- Combustion chamber of a small petrol pulse-jet that makes fog on a drone.
- Volume: at least 0.2 l, narrowing smoothly toward the outlet.
- Datum: the engine's axis.
- Outlet: a stainless tube, 18 mm outside, welded in on the axis.
- Other end: a turned head, 60 mm across, with a register 57.8 mm across and 4 mm long that enters the chamber and is welded.
- Cooling air flows round it in a jacket of 94.8 mm bore. Up to 150 mm of length is free.
- About 850 °C; pressure pulses of some 0.3 bar at about 100 Hz. It heats and cools on every flight.
- 200 a year.

Pressure is no problem here: 0.03 MPa x 29 mm / 1 mm is under 1 MPa in the wall. Heat is. So I want one thin, even skin with no seam in the flame, and spinning gives that over a mandrel, at a volume too small for press tools. The material is 316 stainless, 1 mm thick, which spins and welds well. At 850 °C it is near its limit, and scaling will set its life.

The bore is 58 mm, to take the head's register. The cylinder is 55 mm long, then a cone of 45 mm narrows to 30 mm, at 17° to the axis, and leads the gas to the outlet. Together they hold 0.22 l. Outside, 60 mm leaves 17 mm all round for cooling air.

A small flat nose with an 18.2 mm hole gives the outlet tube a square seat for its weld. The corners are bent round, at 3 mm, so that heat strain doesn't gather there.

The model, in build123d:

```python
"""Chamber. Cooled by the air that the exhaust draws through the jacket."""

import math
from build123d import *

CHAMBER_D = 60
CHAMBER_T = 1
CHAMBER_L = 100
CHAMBER_CONE = 45
CHAMBER_NOSE_D = 30
RESONATOR_D = 18
WELD_PLAY, CHAMBER_BEND = 0.2, 3
UP = (0, 0, 1)


def outline(corners):
    """A face through corners (x, y), rounded where they are (x, y, radius)."""
    points, edges, ends = [Vector(c[0], c[1]) for c in corners], [], []
    for i, corner in enumerate(corners):
        here, radius = points[i], corner[2] if len(corner) > 2 else 0
        back, on = (points[i - 1] - here).normalized(), (points[(i + 1) % len(points)] - here).normalized()
        half = math.radians(back.get_angle(on)) / 2
        ends.append((here + back * (radius / math.tan(half)), here + on * (radius / math.tan(half))))
        if radius:
            edges.append(Edge.make_three_point_arc(ends[i][0], here + (back + on).normalized() * (radius / math.sin(half) - radius), ends[i][1]))
    edges += [Edge.make_line(ends[i - 1][1], ends[i][0]) for i in range(len(ends)) if (ends[i - 1][1] - ends[i][0]).length > 1e-6]
    face = Face(Wire(edges))
    return face if face.normal_at().Z > 0 else -face


def strip(line, thickness, radius):
    """The section of a sheet whose middle follows a line, bent with that inner radius."""
    points, sides = [Vector(p) for p in line], {1: [], -1: []}
    ways = [(b - a).normalized() for a, b in zip(points, points[1:])]
    for point, before, after in zip(points, ways[:1] + ways, ways + ways[-1:]):
        mitre, turn = Vector(UP).cross(before + after) / (1 + before.dot(after)), before.cross(after).Z
        for side, corners in sides.items():
            corner = point + mitre * (side * thickness / 2)
            corners.append((corner.X, corner.Y, 0 if abs(turn) < 1e-9 else radius + thickness * (turn * side < 0)))
    return outline(sides[1] + sides[-1][::-1])


CHAMBER_INSIDE = [(CHAMBER_NOSE_D / 2, 0), (CHAMBER_D / 2 - CHAMBER_T, CHAMBER_CONE), (CHAMBER_D / 2 - CHAMBER_T, CHAMBER_L)]

with BuildPart() as chamber:
    m, (nose, shoulder, rim) = CHAMBER_T / 2, CHAMBER_INSIDE
    revolve(Plane.XZ * strip([((RESONATOR_D + WELD_PLAY) / 2, -m), (nose[0] + m, -m), (shoulder[0] + m, shoulder[1]), (rim[0] + m, rim[1])], CHAMBER_T, CHAMBER_BEND), Axis.Z)

result = chamber.part
```
